In a dusty, oily plant, shutters of up to 50 kg arrive at a conveyor's end at 0.5 m/s and must be halted by a buffer, 80 mm in diameter with an M10 stud 10 mm long. The part wanted holds this buffer. It is screwed to a vertical pad, 220 mm wide and 130 high, with four M8 threads 170 mm apart across and 80 apart in height. The buffer's axis is horizontal and lies 220 mm above the pad's centre. It passes on about 4 kN, directed away from the pad. The machine has two lanes, and 16 pieces a year are needed.

The force pulls the plate off its pad, so it bends about the upper row of screws, 180 mm below the buffer: 4 kN × 180 mm = 720 N m. Across that row, 250 mm less two 9 mm holes leaves 232 mm. At 10 mm thickness the stress is 186 MPa, inside S235's 235. At 8 mm it would be 291, and the plate would stay bent.

A flat plate of 250 × 355 mm is therefore enough, with no ribs or folds. Its lower edge is level with the pad's, and its upper edge stands 30 mm above the buffer's rim.

It is laser-cut with 6 mm corner radii. The M8 holes are 9 mm. The buffer's M10 thread goes right through, and its 10 mm stud just fills it. The plate is painted, and four screws free it for replacement after a hard hit.

CAD program (FreeCAD, mm):

```python
"""Stop plate."""

import FreeCAD as App
import Part
from FreeCAD import Vector


def row(count, pitch, middle=0):
    return [middle + (k - (count - 1) / 2) * pitch for k in range(count)]


def grid(xs, ys):
    return [(x, y) for x in xs for y in ys]


def corners(dx, dy, x=0, y=0):
    return grid(row(2, dx, x), row(2, dy, y))


CLEAR = {4: 4.5, 5: 5.5, 6: 6.6, 8: 9, 10: 11, 12: 13.5, 16: 17.5, 20: 22, 24: 26}
STOP_BUFFER = (80, 40, 10, 10)
STOP_PLATE = (250, 355, 10)
STOP_PAD = (220, 130, 10)
STOP_SCREWS = corners(170, 80)
STOP_BUFFER_AT = (0, 220)


def drill(part, points, d, face, depth):
    """Plain holes in the piece, down from a height."""
    return part.cut([Part.makeCylinder(d / 2, depth, Vector(x, y, face - depth)) for x, y in points])


def plate(length, width, thick, *patterns, middle=(0, 0), radius=0):
    """A rectangular plate or flat bar on z = 0, with patterns (points, diameter) of through holes."""
    x, y = middle
    part = Part.makeBox(length, width, thick, Vector(x - length / 2, y - width / 2, 0))
    if radius:
        part = part.makeFillet(radius, [e for e in part.Edges if e.BoundBox.ZLength > thick / 2])
    for points, d in patterns:
        part = drill(part, points, d, thick, thick)
    return part


result = plate(*STOP_PLATE, (STOP_SCREWS, CLEAR[8]), ([STOP_BUFFER_AT], STOP_BUFFER[2]), middle=(0, (STOP_PLATE[1] - STOP_PAD[1]) / 2), radius=6)
Part.show(result)
```
